- Carries a vehicle's whole lift, which is built on it at the bench and then set on the steel base.
- Datum: lift axis; x across, y to the rear.
- Four lift screws at (±115, ±130), in blocks with 40 mm pilots and M5 screws on a 52 mm circle. Each presses down with up to 1.5 kN and may pull up with 0.2 kN.
- Four guide rods at (±115, ±188), with 14 mm pilots 3 mm long and M8 threads.
- Drive stool, M6 at (±81, 259 ±39). Belt idlers, M10 studs at (±54.8, 180).
- Base: M6 holes at (±132, ±55) and (±72, ±196), reached from below. 6 mm dowels at (±112, 0).
- A camera bracket, 100 x 54 mm, passes up through the middle: M5 at (±62, 0).
- Service cover below, M4 at (±66, -128 ±30). Cable trough, M6 at (±90, 43).
- Ribs leave x = ±152, y = -229 to 329.
- 200 a year.

Four screws and four rods bind unless they stand true to each other, so one plate holds them all and their seats are bored in one setting. The plate is 10 mm 6061, cut by laser. Ten millimetres gives the M6 threads at least 1.5 diameters of grip and the M10 studs one, without inserts.

The body is 292 mm wide and runs from y = -212 to 212. A narrower tail, 188 mm wide, carries the drive out to y = 314. Both stay inside the ribs.

The blocks sit in 40 mm bores. The rods stand in 14 mm seats, 3.5 mm deep, and are held by countersunk M8 screws from below, which leave the underside flat on the base.

One dowel enters a round hole. The other enters a slot 8 mm long, so the dowels' spacing may vary by 1 mm either way. A window of 106 x 84 mm lets the camera through. Another lies over the service cover, and two more lighten the plate.

The model, in build123d:

```python
"""Lift foot."""

import math
from build123d import *

def ring(count, circle, start=0):
    """Even places on a bolt circle of that diameter."""
    return [(circle / 2 * math.cos(a), circle / 2 * math.sin(a)) for a in (math.radians(start + 360 * k / count) for k in range(count))]


def four(x, y):
    return [(x, y), (-x, y), (-x, -y), (x, -y)]


def about(centres, spots):
    return [(cx + x, cy + y) for cx, cy in centres for x, y in spots]


CLEAR = {3: 3.4, 4: 4.5, 5: 5.5, 6: 6.6, 8: 9}
SINK = 2.24  # ISO 10642 head, in diameters
LEAD_IN = 0.5
FOOT_T, FOOT_X, FOOT_Y = 10, 146, 212
FOOT_SCREWS, FOOT_DOWELS = four(132, 55) + four(72, 196), [(-112, 0), (112, 0)]
DOWEL_D = 6
DOWEL_PLAY = 0.03
DOWEL_SLOT = 8
SCREW_X, SCREW_Y, GUIDE_Y = 115, 130, 188
SCREW_AT, GUIDE_AT = four(SCREW_X, SCREW_Y), four(SCREW_X, GUIDE_Y)
HOUSING_PILOT = 40
HOUSING_SCREWS = ring(4, 52, 45)
BELT_PITCH = 5
BELT_BACK = 1.7
BELT_LINE = 0.57
SCREW_TEETH, MOTOR_TEETH, IDLER_D = 30, 36, 50
SCREW_PULLEY_R, MOTOR_PULLEY_R = (n * BELT_PITCH / (2 * math.pi) - BELT_LINE for n in (SCREW_TEETH, MOTOR_TEETH))
IDLER_X, IDLER_Y = MOTOR_PULLEY_R + BELT_BACK + IDLER_D / 2, SCREW_Y + SCREW_PULLEY_R + BELT_BACK + IDLER_D / 2
IDLER_AT = [(IDLER_X, IDLER_Y), (-IDLER_X, IDLER_Y)]
LIFT_MOTOR_Y = 259
STOOL_W = 102
STOOL_L = 184
STOOL_SCREWS = four(81, 39)
COVER_AT = (0, -128)
COVER_L = 148
COVER_W = 104
COVER_SCREWS = four(66, 30)
GUIDE_PILOT = 14
GUIDE_PILOT_L = 3
ARCH_SPAN = 96
ARCH_SCREWS = [(-62, 0), (62, 0)]
CAMERA_WELL = 84
TROUGH_PILLARS = [(-90, 43), (90, 43)]
DOWN = (Align.CENTER, Align.CENTER, Align.MAX)


def corners(points):
    """Each corner of a closed outline (x, y, chamfer, radius) as its way in, the middle of its arc if it has one, and its way out."""
    out = []
    for k, p in enumerate(points):
        before, here, after = (Vector(*q[:2]) for q in (points[k - 1], p, points[(k + 1) % len(points)]))
        chamfer_size, radius = (*p[2:], 0, 0)[:2]
        a, b = (before - here).normalized(), (after - here).normalized()
        half = math.acos(max(-1, min(1, a.dot(b)))) / 2
        back = radius / math.tan(half) if radius else chamfer_size
        middle = here + (a + b).normalized() * (radius / math.sin(half) - radius) if radius else None
        out.append((here + a * back, middle, here + b * back))
    return out


def section(points, plane=Plane.XZ):
    """The face inside such an outline."""
    turns, edges = corners(points), []
    for (start, middle, end), (following, _, _) in zip(turns, turns[1:] + turns[:1]):
        if middle is not None:
            edges.append(Edge.make_three_point_arc(start, middle, end))
        elif (end - start).length > 1e-6:
            edges.append(Edge.make_line(start, end))
        if (following - end).length > 1e-6:
            edges.append(Edge.make_line(end, following))
    return plane * Face(Wire(edges))


def outline(points, plane=Plane.XY):
    """A flat outline of (x, y) or (x, y, corner radius)."""
    return section([(*p[:2], 0, *p[2:]) for p in points], plane)


def level(z):
    return Plane.XY.offset(z)


def under(z):
    """A plane that looks down, for holes from below; flip() gives places on it."""
    return Plane((0, 0, z), (1, 0, 0), (0, 0, -1))


def flip(spots):
    return [(x, -y) for x, y in spots]


def holes(plane, spots, d, depth):
    with Locations(plane), Locations(*spots):
        Cylinder(d / 2, depth, align=DOWN, mode=Mode.SUBTRACT)


def cones(plane, spots, mouth, d):
    with Locations(plane), Locations(*spots):
        Cone(d / 2, mouth / 2, (mouth - d) / 2, align=DOWN, mode=Mode.SUBTRACT)


def countersunk(plane, spots, size, depth, d=None):
    holes(plane, spots, d or CLEAR[size], depth)
    cones(plane, spots, SINK * size, d or CLEAR[size])


def bores(plane, spots, d, depth):
    """A seat with its lead-in."""
    holes(plane, spots, d, depth)
    cones(plane, spots, d + 2 * LEAD_IN, d)


def windows(plane, spots, w, h, r, depth):
    with Locations(plane), Locations(*spots):
        add(Solid.extrude(outline([(x, y, r) for x, y in four(w / 2, h / 2)]), (0, 0, -depth)), mode=Mode.SUBTRACT)


top, x, y = level(FOOT_T), STOOL_L / 2 + 2, LIFT_MOTOR_Y + STOOL_W / 2 + 4
half = [(FOOT_X, -FOOT_Y, 12), (FOOT_X, FOOT_Y, 12), (x, FOOT_Y, 8), (x, y, 8)]
with BuildPart() as p:
    extrude(outline(half + [(-x, y, r) for x, y, r in half[::-1]]), FOOT_T, dir=(0, 0, 1))
    windows(top, [(0, 0)], ARCH_SPAN + 10, CAMERA_WELL, 10, FOOT_T)
    windows(top, [COVER_AT], COVER_L - 34, COVER_W - 14, 15, FOOT_T)
    holes(top, about([COVER_AT], COVER_SCREWS), 4, FOOT_T)
    windows(top, [(0, 105)], 130, 60, 15, FOOT_T)
    windows(top, [(0, LIFT_MOTOR_Y)], 80, 70, 15, FOOT_T)
    bores(top, SCREW_AT, HOUSING_PILOT, FOOT_T)
    bores(top, GUIDE_AT, GUIDE_PILOT, GUIDE_PILOT_L + 0.5)
    countersunk(under(0), flip(GUIDE_AT), 8, FOOT_T)
    holes(top, FOOT_DOWELS[:1], DOWEL_D + DOWEL_PLAY, FOOT_T)
    with BuildSketch():
        with Locations(FOOT_DOWELS[1]):
            SlotOverall(DOWEL_SLOT, DOWEL_D + DOWEL_PLAY)
    extrude(amount=FOOT_T, mode=Mode.SUBTRACT)
    holes(top, about(SCREW_AT, HOUSING_SCREWS) + ARCH_SCREWS, 5, FOOT_T)
    holes(top, about([(0, LIFT_MOTOR_Y)], STOOL_SCREWS) + FOOT_SCREWS + TROUGH_PILLARS, 6, FOOT_T)
    holes(top, IDLER_AT, 10, FOOT_T)

result = p.part
```
